- Gripping and contact piece of an earthing clamp. Two identical ones face each other, one in each lever: 12,000 a year.
- It lies in a channel of 2 mm sheet, 34 mm wide inside, with 3 mm inside bends, ending at x = −70.5. Datum: the channel's outer face, x = 0 under the pivot.
- One M3 screw at x = −51 holds it, with a loose nut inside.
- The jaws meet on a plane through the pivot, 26 mm above the datum at x = 0 and falling 10° toward the jaws' tip.
- Keep ahead of x = −40.5, where another screw moves.
- It must reach bare metal through paint on rims and thin sheet with 48 N, and hold beads and bars up to 20 mm.
- Locked, the jaws press with up to about 850 N.
- Rain and solvents.

Contact through paint is a matter of pressure, so the front is bent up into a lip with three teeth ground to 0.2 × 0.1 mm. At 48 N they press with 48 / 0.06 = 800 MPa. The points stand 0.8 mm past the meeting plane, so they reach thin sheet before the cheeks close. The row lies half a tooth's width off centre; turned face to face, two identical pieces mesh.

Bars lie in round recesses of 11.5 mm radius in the two cheeks, about 7 mm deep from the meeting plane.

Points need a hard steel: 1.5 mm strip of 420, stamped soft in a progressive die, hardened to 50 HRC and then ground. Slots of 1.8 mm separate the lip's bend from the side bends. The screw hole is plain, 3.4 mm, because a thread in hard sheet would be costly to cut.

At 33.2 mm wide it has 0.4 mm a side in the channel, whose walls keep it from turning on its one screw.

CAD program (FreeCAD, mm):

```python
"""Jaw insert."""

from math import cos, radians, sin, tan
import FreeCAD as App
import Part
from FreeCAD import Vector

SHEET = 2
WIDTH = 38
SLOPE = 10  # of each back to the middle plane, jaws shut
PIVOT_H = 26
INSERT_T, INSERT_R, INSERT_W = 1.5, 2.5, WIDTH - 2 * SHEET - 0.8
INSERT_REAR, INSERT_SCREW = -42.5, -51  # the screw's head stays clear of a ring on the outer face of one channel, which slides toward it as the jaws open
CHEEK_FOOT, CHEEK_NOSE = -69.4, -70.9
RECESS_AT, RECESS_R = (-58.5, 20.2), 11.5
FANG, FANG_FOOT = (-50, 13.4), 7
LIP_ROOT = -68
RELIEF_W, RELIEF_END = 1.8, -66
TEETH, TOOTH_PITCH, TOOTH_W, TOOTH_H, TOOTH_PROUD = 3, 12, 3.5, 2.5, 0.8  # the teeth mesh and stand proud of the cheeks, so they bite first
TOOTH_LAND, TOOTH_EDGE, TOOTH_BEVEL = 0.2, 0.1, 30  # ground to points that pierce paint
INSERT_FOLD = SHEET + INSERT_T + INSERT_R
NECK_W = INSERT_W - 2 * (INSERT_T + INSERT_R + RELIEF_W)
M3_HOLE = 3.4
COS, TAN = cos(radians(SLOPE)), tan(radians(SLOPE))
Y_AXIS = Vector(0, 1, 0)


def bite(x):
    """Height of the middle plane over a back, where the jaws meet."""
    return PIVOT_H + x * TAN


LIP_L = (bite(LIP_ROOT) - INSERT_FOLD) * COS + TOOTH_PROUD
LIP = LIP_ROOT - INSERT_R  # its inner face, while upright


def trough(width, sheet, radius):
    """Half the section of a back, with the bend at its side."""
    fold = sheet + radius
    flat = width / 2 - fold
    diagonal = sin(radians(45))
    bottom, bottom_end = Vector(0, 0, 0), Vector(0, flat, 0)
    outer_mid = Vector(0, flat + fold * diagonal, fold - fold * diagonal)
    outer_end, inner_end = Vector(0, width / 2, fold), Vector(0, width / 2 - sheet, fold)
    inner_mid = Vector(0, flat + radius * diagonal, fold - radius * diagonal)
    top_end, top = Vector(0, flat, sheet), Vector(0, 0, sheet)
    edges = [
        Part.LineSegment(bottom, bottom_end),
        Part.Arc(bottom_end, outer_mid, outer_end),
        Part.LineSegment(outer_end, inner_end),
        Part.Arc(inner_end, inner_mid, top_end),
        Part.LineSegment(top_end, top),
        Part.LineSegment(top, bottom),
    ]
    return Part.Face(Part.Wire([edge.toShape() for edge in edges]))


def cheek_outline():
    """An insert's side, from the end of its bend up: nose and fang."""
    land_end = RECESS_AT[0]
    foot = (INSERT_REAR, INSERT_FOLD)
    points = [foot, (INSERT_REAR, FANG_FOOT), FANG, (land_end, bite(land_end)), (CHEEK_NOSE, bite(CHEEK_NOSE)), (CHEEK_FOOT, INSERT_FOLD), foot]
    return Part.Face(Part.makePolygon([Vector(x, INSERT_W / 2, z) for x, z in points]))


def lip_outline():
    """An insert's toothed lip, from the end of its bend up. The teeth lie half their width off centre, so two like inserts mesh."""
    root = LIP_L - TOOTH_H
    points = [(-INSERT_W / 2, root), (-INSERT_W / 2, 0), (INSERT_W / 2, 0), (INSERT_W / 2, root)]
    for i in reversed(range(TEETH)):
        y = TOOTH_W / 2 + (i - (TEETH - 1) / 2) * TOOTH_PITCH
        points += [(y + TOOTH_W / 2, root), (y + TOOTH_LAND / 2, LIP_L), (y - TOOTH_LAND / 2, LIP_L), (y - TOOTH_W / 2, root)]
    return Part.Face(Part.makePolygon([Vector(LIP, y, INSERT_FOLD + z) for y, z in points + points[:1]]))


# round recess in the cheek
recess = Part.makeCylinder(RECESS_R, INSERT_W, Vector(RECESS_AT[0], 0, RECESS_AT[1]), Y_AXIS)
cheek = cheek_outline().extrude(Vector(0, -INSERT_T, 0)).cut(recess)

# relief between the two bends
relief_y = (NECK_W + RELIEF_W) / 2
relief_x = RELIEF_END - RELIEF_W / 2
relief = Part.makeBox(INSERT_W, RELIEF_W, INSERT_T, Vector(relief_x - INSERT_W, relief_y - RELIEF_W / 2, SHEET)).fuse(
    Part.makeCylinder(RELIEF_W / 2, INSERT_T, Vector(relief_x, relief_y, SHEET))
)
neck_gap = Part.makeBox(INSERT_W, NECK_W, INSERT_T, Vector(LIP_ROOT - INSERT_W, -NECK_W / 2, SHEET))
screw_hole = Part.makeCylinder(M3_HOLE / 2, INSERT_FOLD, Vector(INSERT_SCREW, 0, 0))

lip_axis = Vector(LIP_ROOT, 0, INSERT_FOLD)
neck_end = Part.Face(Part.makePolygon([
    Vector(LIP_ROOT, -NECK_W / 2, SHEET),
    Vector(LIP_ROOT, -NECK_W / 2, SHEET + INSERT_T),
    Vector(LIP_ROOT, NECK_W / 2, SHEET + INSERT_T),
    Vector(LIP_ROOT, NECK_W / 2, SHEET),
    Vector(LIP_ROOT, -NECK_W / 2, SHEET),
]))
lip_bend = neck_end.revolve(lip_axis, Y_AXIS, 90 - SLOPE)

edge = Vector(LIP - TOOTH_EDGE, 0, INSERT_FOLD + LIP_L)
bevel = Part.makeBox(INSERT_W, 2 * INSERT_W, INSERT_W, edge - Vector(INSERT_W, INSERT_W, INSERT_W / 2))
bevel = bevel.rotated(edge, Y_AXIS, TOOTH_BEVEL)
lip = lip_outline().extrude(Vector(-INSERT_T, 0, 0)).cut(bevel)
lip = lip.rotated(lip_axis, Y_AXIS, -SLOPE)

half = (
    trough(INSERT_W, INSERT_T, INSERT_R)
    .translated(Vector(CHEEK_FOOT, 0, SHEET))
    .extrude(Vector(INSERT_REAR - CHEEK_FOOT, 0, 0))
    .fuse(cheek)
    .cut(relief)
    .cut(neck_gap)
)
result = (
    half.fuse(half.mirror(Vector(0, 0, 0), Y_AXIS))
    .cut(screw_hole)
    .fuse(lip_bend)
    .fuse(lip)
    .removeSplitter()
)
Part.show(result)
```
